- This is the outer ring of a small brushless motor's rotor. It closes the magnetic circuit behind the magnets and carries the rotor in an aluminium arm.
- Heights are from the motor's mounting face.
- Magnets: fourteen, bonded inside, 25.16 mm across their backs, from 4.8 to 11.8 mm. Each is 4.2 mm wide at mid-thickness, with about 1.1 T at its face.
- Arm: a 27.94 mm bore up to 10.5 or 11 mm, with a 0.3 mm lead-in at its upper mouth. Below 7.6 mm a lip narrows it to 27.7 mm and must stop the ring.
- End cap: a 25.16 mm spigot enters from above; its shoulder is at 12.7 mm.
- The motor's base, which turns against the ring, ends at 4.2 mm.
- Damp outdoor air. 3,000 a year.

Half of each magnet's flux runs round through the ring's wall, so the material must be magnetic: mild steel S235.

The outside is 28 mm, a 0.06 mm press in the arm. At 7.6 mm it steps down to a 27.6 mm nose, which passes the lip while the step rests on it. The bore is 25.2 mm, with 0.04 mm for adhesive round magnets and spigot. This leaves walls of 1.4 and 1.2 mm.

The ring runs from 4.5 to 12.7 mm, longer than the magnets, so the flux can spread: 2.1 × 7 × 1.1/(1.4 × 5.1 + 1.2 × 3.1) = 1.5 T, below saturation. It clears the base by 0.3 mm.

Turning from tube wastes little, and outside and bore are cut in one chucking, which keeps the air gap even. Small lead-ins guide the nose into the arm and the spigot into the bore. The step's edge stays square, as only 0.15 mm of it rests on the lip; the lead-in at the arm's mouth starts the press. A black coating slows rust.

The model, in FreeCAD:

```python
"""Flux ring."""

import FreeCAD as App
import Part
from FreeCAD import Vector

EDGE = 0.3  # edge breaks and lead-ins
MOTOR_D = 28
BELL_Z = 4.5
CAP_Z = 12.7
FLUX_BORE, FLUX_NOSE_D, FLUX_STEP_Z = 25.2, 27.6, 7.6


def turned(*profile):
    """The half section (radius, z) of a round piece."""
    points = [Vector(r, 0, z) for r, z in profile]
    return Part.Face(Part.makePolygon(points + points[:1]))


LEAD = 0.2  # lead-ins on thin walls

rim, nose, bore = MOTOR_D / 2, FLUX_NOSE_D / 2, FLUX_BORE / 2
section = turned((bore, BELL_Z), (nose - LEAD, BELL_Z), (nose, BELL_Z + LEAD), (nose, FLUX_STEP_Z), (rim, FLUX_STEP_Z), (rim, CAP_Z - LEAD),
                 (rim - LEAD, CAP_Z), (bore + EDGE, CAP_Z), (bore, CAP_Z - EDGE))
ring = section.revolve(Vector(0, 0, 0), Vector(0, 0, 1), 360)

result = ring
Part.show(result)
```
